A prosthetic thumb swings on a spigot that stands in an aluminium platform. Design the lower bearing. Depths are measured along the swing axis, down from where it leaves the platform's top face.

- The axis leans 10° from square to the platform, which is 5 mm thick and lies on another plate. The platform will be bored and faced to suit.
- The spigot's hardened steel journal is 4.0 mm across and ends at a depth of 4.5 mm, with a 0.3 mm chamfer at its foot.
- A nut turns with the spigot; its underside may come down to 1.7 mm.
- Motion: 95° back and forth at 68°/s, greased.
- Load: up to about 320 N sideways, when the thumb is forced round against its drive. A bearing at the thumb's top takes the endways load.
- 200 a year.

Only 2.8 mm of the journal lies below the nut, too little for a rolling bearing that takes 320 N. A plain bush of phosphor bronze does it: 320 N on the 4 × 2.35 mm that bears is 34 MPa, at a slow swing and in grease.

It is turned in one chucking. The outside is 5.5 mm, pressed 0.02 mm into the platform, with a short taper to start it. Pressing closes the bore by about as much, so it is made 4.05 mm and ends with 0.03 mm of running play.

A flange 7 mm across and 0.5 mm thick sets the depth. Its top lies at 1.85 mm, 0.15 mm under the lowest nut, so the two never rub.

The body ends at 4.45 mm. Because the axis leans, the lower rim comes closest to the plate below, and still clears it by 0.17 mm.

The model, in CadQuery:

```python
"""Swing bush."""

import cadquery as cq

PRESS, RUN = 0.02, 0.03  # reamed holes, under and over their shafts
SWING_JOURNAL_D = 4
SWING_BUSH_D, SWING_BUSH_FLANGE = 5.5, (7, 0.5)  # the body's diameter; the flange's diameter and thickness
SWING_BUSH_Z = (-4.45, -2.35)


def turned(profile):
    """Revolves corners (r, z) about z."""
    return cq.Workplane("XZ").polyline(profile).close().revolve(360, (0, 0), (0, 1))


def bush_profile(bore, d, z0, flange_d, z1, z2):
    return [(bore / 2, z0), (d / 2 - 0.15, z0), (d / 2, z0 + 0.3), (d / 2, z1), (flange_d / 2, z1), (flange_d / 2, z2), (bore / 2, z2)]


def swing_bush_profile(end, seat):
    return bush_profile(SWING_JOURNAL_D + RUN + PRESS, SWING_BUSH_D, end, SWING_BUSH_FLANGE[0], seat, seat + SWING_BUSH_FLANGE[1])


bush = turned(swing_bush_profile(*SWING_BUSH_Z))

result = bush
```
